Cover the upper front of a press brake, where a ram runs up and down 22 mm behind the cover. Two corner covers lie on its front face and are fixed to it by M6 screws 1,060 mm either side of the middle, at 2,950, 3,300 and 3,640 mm above the floor; they end at 3,700 mm, and their cheeks leave 2,400 mm between them. A steel bar along the lower front edge takes four M6 screws from behind, at ±367 and ±1,100 mm and 2,225 mm up. The cover carries no load but must not drum or touch the ram; 60 are needed a year.

With the ram so close behind, I keep the sheet flat: an edge folded back would point at moving steel, and one folded forward along the top or bottom would run into the corner covers or the bar. It is laser-cut from 1.9 mm DC01, 2,396 mm wide, which leaves 2 mm to each cheek. It is 1,498 mm high, from the covers' top edge at 3,700 mm down to 2,202 mm, so the bar's screws have 23 mm of sheet below them.

A flat sheet of this size is limp. The corner covers hold both sides, and the bar stiffens the free lower edge. That is not enough: the top edge is free too, and the two rows of screws stand 2,120 mm apart. As a strip between them, the bare sheet would bow the 22 mm to the ram under a push of only 20 N (48 x 210,000 x 856 x 22 / 2,120³), and it would drum.

So three steel angles 30 x 30 x 3, 2,060 mm long, are glued across its front between the corner covers, at 2,430, 2,950 and 3,640 mm up. A 2 mm damping mat is stuck on its back between them after painting; it isn't drawn, and leaves 20 mm to the ram. Pushed at its middle, one angle alone takes about 300 N to bow that far (48 x 210,000 x 14,000 x 20 / 2,120³).

With screws only at the brief's three heights, the lowest would sit 748 mm above the lower edge. I add a fourth pair of nuts at 2,430 mm, which brings that down to 228 mm. The designer of the corner covers is asked for a 6.6 mm hole to match in each, at 2,430 mm up and 1,060 mm from the middle.

Nobody can hold a nut behind the panel once it hangs in front of the ram. The eight side holes are therefore 8.7 mm, for pressed-in M6 nuts. The four lower holes are plain 6.6 mm clearance, because the bar has the threads.

The part in CadQuery (millimetres):

```python
"""Front panel."""

import cadquery as cq

CLEARANCE = {3: 3.4, 4: 4.5, 5: 5.5, 6: 6.6, 8: 9, 10: 11, 12: 13.5, 16: 17.5, 20: 22, 24: 25}
INCH = 25.4
SHEET = 1.9


def spaced(first, last, count):
    return [first + (last - first) * k / (count - 1) for k in range(count)]


CLINCH = {5: (6.4, 8.7, 2), 6: (8.7, 11, 4), 8: (10.5, 12.7, 5.5)}  # hole, body, height
CLINCH_HOLE = CLINCH[6][0]
COVER_TOP = 3700
PANEL_HEIGHT = 1498
PANEL_FACE, PANEL_HALF, STRIPE_Z = -62, 1198, (2146, 2146 + 4 * INCH)
PANEL_SCREWS = [(x, z) for x in (-1060, 1060) for z in (2430, 2950, 3300, 3640)]
# Angles stiffen the sheet between the corner covers. They are glued on its front and drawn as one with it; the damping mat on its back is left out
ANGLE, ANGLE_LONG, ANGLES_Z = (30, 3), 2060, (2430, 2950, 3640)
STRIPE_SCREWS = [(x, STRIPE_Z[1] - 23) for x in spaced(-1100, 1100, 4)]


def make_front_panel():
    panel = (
        cq.Workplane("XZ", origin=(0, PANEL_FACE + SHEET, 0))
        .moveTo(0, COVER_TOP - PANEL_HEIGHT / 2)
        .rect(2 * PANEL_HALF, PANEL_HEIGHT)
        .extrude(SHEET)
        .pushPoints(PANEL_SCREWS)
        .circle(CLINCH_HOLE / 2)
        .cutBlind(SHEET)
        .pushPoints(STRIPE_SCREWS)
        .circle(CLEARANCE[6] / 2)
        .cutBlind(SHEET)
    )
    leg, thick = ANGLE
    for z in ANGLES_Z:
        angle = (
            cq.Workplane("YZ", origin=(0, PANEL_FACE, z))
            .polyline([(0, 0), (0, leg), (-thick, leg), (-thick, thick), (-leg, thick), (-leg, 0)])
            .close()
            .extrude(ANGLE_LONG / 2, both=True)
        )
        panel = panel.union(angle)
    return panel


result = make_front_panel()
```
